- Holds a drone's rotor boom under the wing. 80 a year, two per aircraft.
- Datum: boom axis; x aft from midway between the boom's two lift rotors, z up.
- Boom: carbon tube, 36 mm, held from below by three clamp caps 60 mm long and 54 mm wide, at x -95, -15 and 75. Each has four M4 screws at ±20 along and ±22.5 across. It must not turn: a 5.1 mm hole in its top, at x 98, is there for a dowel.
- Wing underside: 42 to 52 mm above the axis. Two 18 mm bosses with M6 threads reach down to z 37 at x -140 and z 45 at x 75. Their spacing varies slightly.
- Rotors: at x ±678, up to 235 N upward each, together or singly.
- Electrical plug on the boom: 84 x 20 mm with round ends, at x -15, its body standing up to z 22. Its socket, 110 x 30 x 16 mm, sits on top at z 22.5 with two M3 screws at (-65, -10.5) and (35, 10.5).
- The boom comes off for transport; the pylon may stay on the wing. Rain and dew.

One rotor pulling alone is the worst case. With the rear one at 235 N, the front boss feels 235 x (678 - 75) / 215 = 659 N of pull: little for an M6 screw, but the boom must be held straight. So I mill the pylon from solid 6061-T6, profiled on its side first. It is anodised and painted, since bare aluminium corrodes against carbon.

It is 282 mm long and 54 mm wide, with half of a 36.1 mm bore below and a top that follows the wing. The front boss sits in a round seat; the rear seat is a slot with 2 mm of travel, for the spacing. The rear M6 screw moves with its boss, and a round 6.6 mm hole would give it only 0.3 mm either way where the seat gives 1 mm. So that hole is a slot too, 6.6 mm wide and 8.6 mm long, and its counterbore one 11 mm wide and 13 mm long, both along x. The M6 heads sit in counterbores above the boom, under 6 mm webs, so the boom can leave while the pylon stays.

Twelve M4 threads take the caps, and a hole at x 98 takes a 5 mm dowel against turning. A 34 mm wide pocket houses the socket. Outside it the body narrows to 40 mm, which leaves 3 mm walls.

The model, in OpenSCAD:

```openscad
// Pylon.

$fn = 96;
eps = 0.01;

SIDES = [-1, 1];
WING_ROOT = [165, -245, 460, 0.13];  // y, leading edge, chord, thickness
WING_END = [2080, -135, 245, 0.12];
WING_Z = 593;  // the section
CAMBER = 0.03;
EDGE = 1.1;
ROOT_Y = WING_ROOT[0];
END_Y = WING_END[0];
BOOM_Y = 625;
BOOM_Z = 535;
BOOM_D = 36;
PYLON_XS = [-172, 110];
PYLON_W = 54;
CAP_XS = [-95, -15, 75];
CLAMP_SCREW = [20, 22.5];
DOWEL_X = 98;
HARDPOINTS = [[-140, 572], [75, 580]];
HARDPOINT_BOSS = [18, 16];
LEAD_XS = [-36, 6];
BOOM_PLUG = [84, 20];
PYLON_SOCKET_SCREW = [50, 10.5];

SPLIT = 0.5;
BORE_D = BOOM_D + 0.1;
CLAMP_SCREWS = [for (x = CAP_XS, i = SIDES, j = SIDES) [x + i * CLAMP_SCREW[0], j * CLAMP_SCREW[1]]];
PYLON_POCKET = [-124, 58, 34];  // x from, x to, width
PYLON_FLOOR = 22.5;
PYLON_WAIST = 40;
PYLON_LEDGE = 16;
PYLON_WEB = 6;
DOWEL_HOLE = 4.98;
CONNECTOR_X = (LEAD_XS[0] + LEAD_XS[1]) / 2;
SEAT_SLACK = [0, 2];  // the front seat locates the pylon; the rear one is a slot
SOCKET_SCREWS = [for (way = SIDES) [CONNECTOR_X + way * PYLON_SOCKET_SCREW[0], way * PYLON_SOCKET_SCREW[1]]];

// Height of the underside of a section of the NACA four-digit kind, at the fraction s of its chord.
function foil(section, s) =
    let (chord = section[2], thick = section[3],
         half = 5 * thick * chord * (0.2969 * sqrt(s) - 0.126 * s - 0.3516 * pow(s, 2)
                + 0.2843 * pow(s, 3) - 0.1036 * pow(s, 4)) + EDGE * s)
    4 * CAMBER * chord * s * (1 - s) * (1.3 - 0.62 * s) - half;

// The height of the wing's underside.
function wing_z(x, y) =
    let (f = (y - ROOT_Y) / (END_Y - ROOT_Y),
         le = WING_ROOT[1] * (1 - f) + WING_END[1] * f,
         chord = WING_ROOT[2] * (1 - f) + WING_END[2] * f,
         s = (x - le) / chord)
    WING_Z + foil(WING_ROOT, s) * (1 - f) + foil(WING_END, s) * f;

module rounded_rectangle(length, width, r) {
    offset(r) square([length - 2 * r, width - 2 * r], center = true);
}

module slot(centres, d) {
    hull()
        for (side = SIDES)
            translate([side * centres / 2, 0]) circle(d = d);
}

// The pylon from the side: its top follows the wing's underside.
module pylon_side() {
    x0 = PYLON_XS[0];
    x1 = PYLON_XS[1];
    top = [for (x = [x1, 40, -30, -80, -115, -145, x0])
        [x, round((wing_z(x, BOOM_Y - PYLON_W / 2) - BOOM_Z - 0.3) * 10) / 10]];
    polygon(concat(
        [[x0, top[len(top) - 1][1] - 4], [x0 + 24, 14], [x0 + 36, SPLIT], [x1, SPLIT]],
        top));
}

module pylon_waists() {
    for (side = SIDES)
        translate([-2, side * (PYLON_WAIST / 2 + 9)]) rounded_rectangle(256, 18, 8.5);
}

module pylon_pocket() {
    x0 = PYLON_POCKET[0];
    x1 = PYLON_POCKET[1];
    translate([(x0 + x1) / 2, 0]) rounded_rectangle(x1 - x0, PYLON_POCKET[2], 8.5);
}

module pylon_slot() {
    translate([CONNECTOR_X, 0]) slot(BOOM_PLUG[0] - BOOM_PLUG[1], BOOM_PLUG[1] + 4);
}

// A round opening, or a slot along x where there is slack.
module pylon_seat(x, slack, d) {
    translate([x, 0])
        if (slack > 0) slot(slack, d);
        else circle(d = d);
}

module pylon() {
    difference() {
        rotate([90, 0, 0]) linear_extrude(PYLON_W, center = true) pylon_side();

        translate([PYLON_XS[0] - 1, 0, 0]) rotate([0, 90, 0])
            cylinder(d = BORE_D, h = PYLON_XS[1] - PYLON_XS[0] + 2);
        translate([0, 0, PYLON_LEDGE]) linear_extrude(50) pylon_waists();
        translate([0, 0, PYLON_FLOOR]) linear_extrude(50) pylon_pocket();
        linear_extrude(50) pylon_slot();
        for (p = SOCKET_SCREWS)
            translate([p[0], p[1], 10]) cylinder(d = 3, h = PYLON_FLOOR - 10 + eps);

        for (i = [0, 1]) {
            x = HARDPOINTS[i][0];
            seat = HARDPOINTS[i][1] - BOOM_Z;
            slack = SEAT_SLACK[i];
            translate([0, 0, seat]) linear_extrude(30) pylon_seat(x, slack, HARDPOINT_BOSS[0]);
            // the screw and its head move with the boss
            linear_extrude(seat + eps) pylon_seat(x, slack, 6.6);
            linear_extrude(seat - PYLON_WEB) pylon_seat(x, slack, 11);
        }

        for (p = CLAMP_SCREWS)
            translate([p[0], p[1], 0]) cylinder(d = 4, h = 17);
        translate([DOWEL_X, 0, 10]) cylinder(d = DOWEL_HOLE, h = 50);
    }
}

pylon();
```
